A steel module cage passes through an opening in a 0.8 mm faceplate with a gap of 0.8 mm all round, and the gap has to be bridged electrically. This contact sits on the cage's outer face. Measured rearward from the cage's mouth, the faceplate fills 3.2 to 4.0 mm, and a circuit board's edge begins at 5. The faceplate is slid over the mouth from the front during assembly and then stays. On the cage's underside, the opening's edge is straight for only 8.25 mm between two recesses; on its sides there is 9.2 mm. One design serves all five places on a cage, so 500,000 are needed a year. It works in dry air up to 65 °C.

Five places share one piece, so the tightest place sets its size: 8.25 mm wide for the straight edge below, and 4.8 long to stay 0.2 clear of the board.

It is 0.05 mm stainless spring strip, 301, from a progressive die. A flat band at the mouth, 1 mm long, is laser-welded to the cage. From there the strip rises to a crest 3.6 behind the mouth, the middle of the faceplate's thickness, and then falls again. The long front slope lets the faceplate ride up as it slides on.

Two slits of 0.3 make three fingers of 2.55, so each finds its own contact if the edge is uneven. The bends have an inside radius of 0.2, four thicknesses.

The shape is drawn as fitted, with its crest at the 0.8 gap. The strip is bent a few degrees further open beforehand, and that gives the contact force.

The part in CadQuery (millimetres):

```python
"""Short cage spring.

x runs rearward from the circuit board's edge, so the cage's mouth is at -5; z is the height over the cage's outer face.
"""

import cadquery as cq

MOUTH = -5
PLATE_T = 0.8
FRONT = -1.8
GAP = 0.8
THIN_T = 0.05
FINGER, FINGER_SLIT = 2.85, 0.3
SHORT_SPRING = [(MOUTH, THIN_T / 2), (MOUTH + 1, THIN_T / 2), (FRONT + PLATE_T / 2, GAP), (-0.2, 0.5)], THIN_T, 3, [(MOUTH + 0.8, -0.2)]


def side(line, d):
    """The corners of a line moved sideways by d, positive to its left."""
    points = [cq.Vector(x, z, 0) for x, z in line]
    normals = [cq.Vector(0, 0, 1).cross((b - a).normalized()) for a, b in zip(points, points[1:])]
    moved = [
        p + (m + n) * (d / (1 + m.dot(n)))
        for p, m, n in zip(points, normals[:1] + normals, normals + normals[-1:])
    ]
    return [(p.x, p.y) for p in moved]


def bend(point):
    """Selects the edge across the sheet at a corner of its section."""
    return cq.selectors.NearestToPointSelector((point[0], 0, point[1]))


def make_cage_spring(line, t, fingers, slits):
    r = 4 * t  # inside radius of the bends
    upper, lower = side(line, t / 2), side(line, -t / 2)
    spring = (
        cq.Workplane("XZ")
        .polyline(upper + lower[::-1])
        .close()
        .extrude((fingers * FINGER - FINGER_SLIT) / 2, both=True)
    )
    # the sheet bends up, then down
    spring = spring.edges(bend(upper[1]) + bend(lower[2])).fillet(r)
    spring = spring.edges(bend(lower[1]) + bend(upper[2])).fillet(r + t)

    for start, end in slits:
        length = end + t / 2 - start
        spring = spring.cut(
            cq.Workplane("XY", origin=(start + length / 2, 0, 0))
            .rarray(1, FINGER, 1, fingers - 1)
            .box(length, FINGER_SLIT, 4)
        )
    return spring


result = make_cage_spring(*SHORT_SPRING)
```
